A spring balancer pulls on a robot's lower arm through a rod end. This part joins the rod end to the arm.

- Arm: ductile iron, with a bore 45 mm in diameter and 62 mm deep, square to a machined face. That face is the datum.
- Rod end: ball bore 35 mm, ball 25 mm wide with end faces 40 mm across, its middle 19.5 mm out from the datum. The eye round it is 82 mm across and 21 mm thick, and must be free to tilt slightly.
- The ball must not slide off or creep along its seat.
- Pull: 21 to 47 kN, square to the bore's axis, changing with every swing of the arm through 136°.
- The rod end goes on after the part is in the arm.
- Yearly need: 1,500.

The pull acts 19.5 mm outside the arm and never stops, so the joint must not work loose. A pressed shank does that without a nut behind the arm: 45.07 mm in the 45 mm bore, 60 mm long. A 56 mm collar, 4 mm thick, stops it at the face and leaves 5 mm to the eye.

A 40 mm step then meets the ball's end face. The journal is just under 35 mm, so the ball slides on by hand. It ends 0.5 mm short of the ball's outer face, so a washer wider than the ball's bore, with an M10 screw in the tapped end, clamps the ball and not the pin. The product's large M10 washer doesn't: it is 34 mm across and passes into the 35 mm bore, so the ball can slide off. I ask the washer's designer for a steel one 40 mm across and 6 mm thick, with an 11 mm hole; the joint must not be built without it. The pin suits it: a screw 20 mm long still has 13.5 mm in the thread.

Bending is highest where the journal meets the step: 47 kN × 12.5 mm / 4,200 mm³ = 140 MPa. I choose 42CrMo4, quenched and tempered, because that load repeats. A sharp corner there would raise the stress some 2.8 times, to about 390 MPa, and each full swing nearly reverses it. A turned pin of this steel bears about 350 MPa without end, so it could crack. The corner therefore has a smooth groove of 1 mm radius, sunk 0.3 mm into both the journal and the step's face. That clears the ball, leaves it a ring 1 mm wide to sit on, and thins the journal to 34.4 mm: 147 MPa × 2.1 = 310 MPa. The corner between step and collar, if sharp, would then be the weakest: 47 kN × 15.5 mm / 6,280 mm³ = 116 MPa, and 2.8 times that is 325 MPa. It has a 2 mm radius, which touches neither ball nor eye: 116 MPa × 2 = 230 MPa. Every surface is round about one axis, so it is turned from bar, tapped and blackened.

The model, in CadQuery:

```python
"""Crank pin."""

import math
import cadquery as cq

LEAD = 0.6  # chamfer of the collar's edges and the journal's end
PLAY = 0.04  # half of it comes off the journal's diameter
PITCH = {3: 0.5, 4: 0.7, 5: 0.8, 6: 1, 8: 1.25, 10: 1.5, 12: 1.75, 16: 2, 20: 2.5, 36: 3}  # M36 is the fine thread of the rod end
TAP_DRILL = {3: 2.5, 4: 3.3, 5: 4.2, 6: 5, 8: 6.8, 10: 8.5, 12: 10.2, 16: 14, 20: 17.5, 36: 33}
CRANK_D = 45
EYE_D = 35
EYE_W = 25
UNDERCUT_R, UNDERCUT_DEEP = 1, 0.3  # groove in the corner between journal and step, against fatigue
SHANK_R = CRANK_D / 2 + 0.035
JOURNAL_R = EYE_D / 2 - PLAY / 4
TOP = 6.5 + EYE_W


def tapped(body, z, m, depth, tip=140):
    """Cut a blind tapped hole down the axis from height z."""
    drill = TAP_DRILL[m]
    end = depth + 2 * PITCH[m]
    point = drill / 2 * math.tan(math.radians(90 - tip / 2))
    cutter = (
        cq.Workplane("XZ", origin=(0, 0, z))
        .polyline([(0, 0), (0, -end - point), (drill / 2, -end), (drill / 2, -depth), (m / 2, -depth), (m / 2, 0)])
        .close()
        .revolve(360, (0, 0), (0, 1))
    )
    return body.cut(cutter)


pin = (
    cq.Workplane("XZ")
    .moveTo(0, -60)
    .lineTo(SHANK_R - 1, -60)
    .lineTo(SHANK_R, -59)
    .lineTo(SHANK_R, 0)
    .lineTo(28 - LEAD, 0)
    .lineTo(28, LEAD)
    .lineTo(28, 4 - LEAD)
    .lineTo(28 - LEAD, 4)
    .lineTo(22, 4)
    .tangentArcPoint((20, 6), relative=False)
    .lineTo(20, 7)
    .lineTo(JOURNAL_R, 7)
    .lineTo(JOURNAL_R, TOP - LEAD)
    .lineTo(JOURNAL_R - LEAD, TOP)
    .lineTo(0, TOP)
    .close()
    .revolve(360, (0, 0), (0, 1))
)

undercut = (
    cq.Workplane("XZ")
    .moveTo(JOURNAL_R + UNDERCUT_R - UNDERCUT_DEEP, 7 + UNDERCUT_R - UNDERCUT_DEEP)
    .circle(UNDERCUT_R)
    .revolve(360, (0, 0), (0, 1))
)
pin = pin.cut(undercut)
pin = tapped(pin, TOP, 10, 19)

result = pin
```
